The deck of a reception robot joins its wheeled base to its column. Positions are x, y from the point between the drive wheels, y to the back.

- Pillars, M8: (±180, ±115).
- Column foot, 252 × 130, centred on (0, 58): six M6 at x 0 and ±95, y 6 and 110; 36 mm cable ways at (±55, 58).
- Spring rods, M6: (±137, 45).
- Scanner, 76 mm across, rising through at (0, −198); its cradle, M3: (±58, −178) and (±58, −218).
- Sensor bracket, M4: (±20, −141); its two 2.5 mm leads pass down at (±30, −116).
- Cover, M4: (±120, −215) and (±197, −138).

The cover's inside follows (x/245)^3.4 + (y/280)^3.4 = 1. A push on the robot bends the column's foot by 63 N m; a spring round each rod pushes up with 82 N, at worst 800 N. 600 a year.

One flat plate can take all these neighbours, so the deck is laser cut from 4 mm S235 steel, tapped in a jig and powder coated. It needs no bend.

It measures 420 × 390 mm and reaches from y −250 to 140, far enough to hold the scanner's 80 mm hole with 12 mm of steel ahead of it. The front corners have a radius of 90 mm; square ones would run into the cover.

The column's moment pulls three screws over 104 mm: 63 / (3 × 0.104) = 200 N each. Four millimetres is a short thread for M6, so those six holes are 8.7 mm, for pressed-in nuts. The M3 and M4 threads carry little and are cut in the plate.

The rods' holes lie 11 mm from the edge of the column's foot, which stiffens the plate there. The 800 N case is still to be tested. Five rounded openings save mass between the loaded places; the front two also let the sensor bracket's leads through.

The model, in build123d:

```python
"""Deck."""

from build123d import *

CUT = Mode.SUBTRACT


def four(x, y, about=(0, 0)):
    """The corners of a rectangle of half sizes x and y."""
    return [(about[0] + i * x, about[1] + j * y) for j in (-1, 1) for i in (-1, 1)]


SHOULDER = Vector(0, 58, 1140)
DECK_T = 4
DECK = (420, 390, 90)
DECK_Y = -55
PILLARS = four(180, 115)
CAP_X = 137
ROD_Y = 45
RODS = [(CAP_X, ROD_Y), (-CAP_X, ROD_Y)]
BRIDGE_Y = -153
BRIDGE_SCREWS = [(-20, BRIDGE_Y + 12), (20, BRIDGE_Y + 12)]
CLINCH = {3: (4.2, 6.3, 1.5), 4: (5.4, 7.9, 2), 5: (6.4, 8.7, 2), 6: (8.7, 11, 4)}  # self-clinching nuts: hole, body, its height
SCANNER_Y = -198
SCANNER_D = 76
CRADLE_HOLES = four(58, 20)
BELT_SCREWS = four(120, 215)[:2] + four(197, 138)[:2]  # for the cover
POST_Y = SHOULDER.Y
FOOT_HOLES = [(x, y) for y in (-52, 52) for x in (-95, 0, 95)]
CABLE_HOLES = [(-55, 0), (55, 0)]


def moved(spots, x=0, y=0):
    return [(spot[0] + x, spot[1] + y) for spot in spots]


def round_holes(*groups):
    """A sketch of holes; a group is (spots, diameter). Tapped holes are drawn at the thread's size."""
    return [Pos(*spot) * Face(Wire.make_circle(diameter / 2)) for spots, diameter in groups for spot in spots]


FOOT_SCREWS, RISER_D = moved(FOOT_HOLES, y=POST_Y), 36

with BuildPart() as deck:
    with BuildSketch() as outline:
        with Locations((0, DECK_Y)):
            Rectangle(*DECK[:2])
        fillet(outline.vertices().group_by(Axis.Y)[0], DECK[2])
        fillet(outline.vertices().group_by(Axis.Y)[-1], 30)
        with Locations((-86, -76), (86, -76)):  # lightening; the sensor bracket's leads pass here
            RectangleRounded(144, 106, 15, mode=CUT)
        with Locations((-178, 50), (178, 50)):
            RectangleRounded(36, 90, 12, mode=CUT)
        with Locations((0, POST_Y)):
            RectangleRounded(50, 70, 10, mode=CUT)
        add(round_holes((PILLARS, 9), (RODS, 6.6), (FOOT_SCREWS, CLINCH[6][0]), (BELT_SCREWS + BRIDGE_SCREWS, 4), (moved(CRADLE_HOLES, y=SCANNER_Y), 3),
                        (moved(CABLE_HOLES, y=POST_Y), RISER_D), ([(0, SCANNER_Y)], SCANNER_D + 4)), mode=CUT)
    extrude(amount=DECK_T)

result = deck.part
```
